Between a humanoid robot's chest and pelvis there is a tilting waist joint. A dark skin piece must close the torso's lower end round it. It moves with the torso.

Datum: the joint's centre; x across, y back, z up.
- The torso's foot is a flat metal face at z 30, solid round x ±45, y 0, where threads can be put.
- Two joint lugs come down from that foot, at x 21 to 28 on each side, and from y −44 to 44 at their root. Between them the joint's lower fork swings up to z 28, as seen from the torso.
- The foot is 104 wide and 88 deep. A plate on its front reaches y −48, and the screw heads on that plate y −50; the skin goes round them.
- The chest's skin begins at z 73, 182 wide and 146 deep.
- The torso's rear plate starts at y 44. Cranks and rods swing behind it, from y 53 back.
- The torso pitches 30° forward and 15° back, and rolls 15° each way, over a pelvis deck at z −43.
- No load but handling. Needed: 100 a year.

The band has to look like a continuation of the chest and stay clear of a moving joint. It tapers from 176 × 142 at the top to 122 × 104 at the bottom, at z 26. The narrow lower end keeps it off the pelvis: at 30° forward its front edge comes down only to about z −4, and the deck is at −43.

Its top stops 0.5 mm under the chest. Everything behind y 42 is cut away, because the cranks and rods swing there. A 66 mm wide opening in the floor passes the two lugs with 5 mm to spare on each side.

A double-curved shell at 100 a year suits printing: tough resin, 2 mm thick, sanded and painted black. At x ±45 the floor thickens to 4 mm pads that bear on the torso's foot. Countersunk M3 screws go in from below, so their heads lie flush and can be reached without opening the chest.

The model, in build123d:

```python
"""Waist band. Open behind, where the cranks swing. Heights are from the ground: the joint's centre is at z 799."""

import math
from bisect import bisect
from itertools import accumulate
from build123d import *

BAND_Z = 872
WALL, LIMB_WALL = 2, 1.6  # of the covers of head and torso, and of the others
SEAM = 0.5  # between fixed covers, and to each side of a seam that turns
BAND_ROWS = [(825, -52, 52, 61, 3.2, 3.2, 0), (830, -57, 57, 69, 3, 3, 0), (838, -62, 62, 76, 2.9, 2.9, 0), (BAND_Z - SEAM, -71, 71, 88, 2.8, 2.8, 0)]
CLEARANCE = {2: 2.4, 2.5: 2.9, 3: 3.4, 4: 4.5}
SIDE = 44
TORSO_FOOT = 829
Z = Vector(0, 0, 1)
DOWN = (Align.CENTER, Align.CENTER, Align.MAX)


def sin(degrees):
    return math.sin(math.radians(degrees))


def cos(degrees):
    return math.cos(math.radians(degrees))


def facing(origin, way, x=None):
    return Plane(origin, x_dir=x, z_dir=way)


def block(x0, x1, y0, y1, z0, z1):
    return Solid.make_box(x1 - x0, y1 - y0, z1 - z0, Plane((x0, y0, z0)))


def peg(plane, d, start, end):
    return Solid.make_cylinder(d / 2, end - start, plane.offset(start))


def holes(planes, d, depth):
    with Locations(*planes):
        Cylinder(d / 2, depth, align=DOWN, mode=Mode.SUBTRACT)


def countersunk(planes, m, depth):
    holes(planes, CLEARANCE[m], depth)
    with Locations(*planes):
        Cone(0.12 * m, 1.12 * m, m, align=DOWN, mode=Mode.SUBTRACT)


POST_D, POST_FLOOR = 9, 2.5
TIE_HOLE = 3.6  # ISO 273 coarse, for screws that tie two printed covers together; this band has none
BAND_POSTS = [facing((x, 0, TORSO_FOOT), -Z) for x in (-45, 45)]
ACROSS_Y = Plane((0, 0, 0), x_dir=(0, 1, 0), z_dir=(0, 0, 1))  # rows whose from and to are front and back


def oval(low, high, right, left, n_low, n_high, mid, count=24, first=20):
    """Evenly spaced points round a superellipse that reaches from low to high in x, and from -left to right in y."""
    fine = []
    for k in range(721):
        c, s = cos(k / 2 + first), sin(k / 2 + first)
        n, reach = (n_high, high - mid) if c > 0 else (n_low, mid - low)
        r = (abs(c) ** n + abs(s) ** n) ** (-1 / n)
        fine.append(Vector(mid + reach * r * c, (right if s > 0 else left) * r * s))
    run = [0, *accumulate((b - a).length ** 0.6 for a, b in zip(fine, fine[1:]))]
    spots = [(bisect(run, s := run[-1] * k / count) - 1, s) for k in range(count)]
    return [fine[i] + (fine[i + 1] - fine[i]) * ((s - run[i]) / (run[i + 1] - run[i])) for i, s in spots]


def ring_through(plane, points, parts=2):
    """A closed curve in several splines that meet smoothly."""
    p, n = 3 * [plane.from_local_coords(q) for q in points], len(points) // parts
    way = lambda k: (8 * (p[k + 1] - p[k - 1]) - (p[k + 2] - p[k - 2])) / 12
    return Wire([Edge.make_spline(p[k:k + n + 1], [way(k), way(k + n)], parameters=list(range(n + 1)), scale=False) for k in range(0, len(points), n)])


def evenly(rows, count):
    """Rows at even steps, on curves that pass through the given ones and never overshoot them."""
    steps = [math.hypot(b[0] - a[0], max(abs(v - u) for u, v in zip(a[1:4], b[1:4]))) for a, b in zip(rows, rows[1:])]
    rates = [[(v - u) / h for u, v in zip(a, b)] for a, b, h in zip(rows, rows[1:], steps)]
    slopes = [rates[0], *([2 * p * q / (p + q) if p * q > 0 else 0 for p, q in zip(a, b)] for a, b in zip(rates, rates[1:])), rates[-1]]
    run, out = [0, *accumulate(steps)], []
    for i in range(count):
        k = min(bisect(run, s := i * run[-1] / (count - 1)), len(steps)) - 1
        t, h = (s - run[k]) / steps[k], steps[k]
        out.append([(1 + 2 * t) * (1 - t) ** 2 * a + t * (1 - t) ** 2 * h * p + t * t * (3 - 2 * t) * b + t * t * (t - 1) * h * q for a, b, p, q in zip(rows[k], rows[k + 1], slopes[k], slopes[k + 1])])
    return out


def barrel(row, depth):
    """Rows that close an end over depth, as if its section were turned about the line from low to high."""
    at, low, high, half, n_low, n_high, mid = row
    shrink = lambda angle, n: (1 - sin(angle) ** n) ** (1 / n)
    return [(at + depth * sin(a), mid + (low - mid) * shrink(a, n_low), mid + (high - mid) * shrink(a, n_high), half * cos(a), n_low, n_high, mid) for a in range(12, 85, 12)]


def inside(rows, wall, shut):
    """The rows of the room that a wall leaves. At an end that isn't shut it runs 1 past."""
    fine, out = evenly(rows, 500), []
    for row in fine:
        if (shut[0] and row[0] < fine[0][0] + wall) or (shut[1] and row[0] > fine[-1][0] - wall):
            continue
        near = [(r, math.sqrt(wall**2 - (r[0] - row[0]) ** 2)) for r in fine if abs(r[0] - row[0]) < wall]
        low, high, half = max(r[1] + w for r, w in near), min(r[2] - w for r, w in near), min(r[3] - w for r, w in near)
        out.append([row[0], low, high, half, *row[4:6], min(max(row[6], low + 1.5), high - 1.5)])
    out = evenly(out, 40)
    out[0][0] -= not shut[0]
    out[-1][0] += not shut[1]
    return out


def lofted(rows, wall=0, shut=(False, False), start=0, end=0, at=Plane.XY, count=24, parts=2):
    """A smooth solid through rows, or with wall the room inside it. start and end close it round over that depth."""
    rows = [*(barrel(rows[0], -start)[::-1] if start else []), *rows, *(barrel(rows[-1], end) if end else [])]
    if wall:
        rows = inside(rows, wall, (shut[0] or bool(start), shut[1] or bool(end)))
    return Solid.make_loft([ring_through(at.offset(z), oval(low, high, half, half, *rest), parts) for z, low, high, half, *rest in evenly(rows, count)])


def band_body(wall=0):
    return lofted(BAND_ROWS, wall, (True, False), at=ACROSS_Y, count=8, parts=4)


def shell(body, posts=(), ties=(), openings=(), ribs=(), wall=LIMB_WALL):
    """A link's skin as a wall, with a boss and a sunk hole for each screw."""
    bosses = [peg(p, POST_D, 0, 110) for p in posts] + [peg(p, POST_D, -110, 110) for p in ties] + list(ribs)
    room = body(wall).cut(*bosses) if bosses else body(wall)
    with BuildPart() as skin:
        add(body())
        add(room, mode=Mode.SUBTRACT, clean=False)
        add([*(screw_way(p) for p in posts), *(screw_way(p, TIE_HOLE) for p in ties), *(peg(p, 4, -7, 0) for p in ties), *openings], mode=Mode.SUBTRACT, clean=False)
    return skin.part


def screw_way(plane, d=CLEARANCE[3]):
    return peg(plane, d, 0, POST_FLOOR).fuse(peg(plane, 6.4, POST_FLOOR, 120))


with BuildPart() as band:
    add(shell(band_body, openings=[block(-33, 33, -46, 80, 815, 834), block(-100, 100, SIDE - 2, 90, 815, 880)], ribs=[peg(p, 12, 0, 6) for p in BAND_POSTS], wall=WALL), clean=False)
    countersunk([p.offset(TORSO_FOOT - BAND_ROWS[0][0]) for p in BAND_POSTS], 3, 4)

result = band.part
```
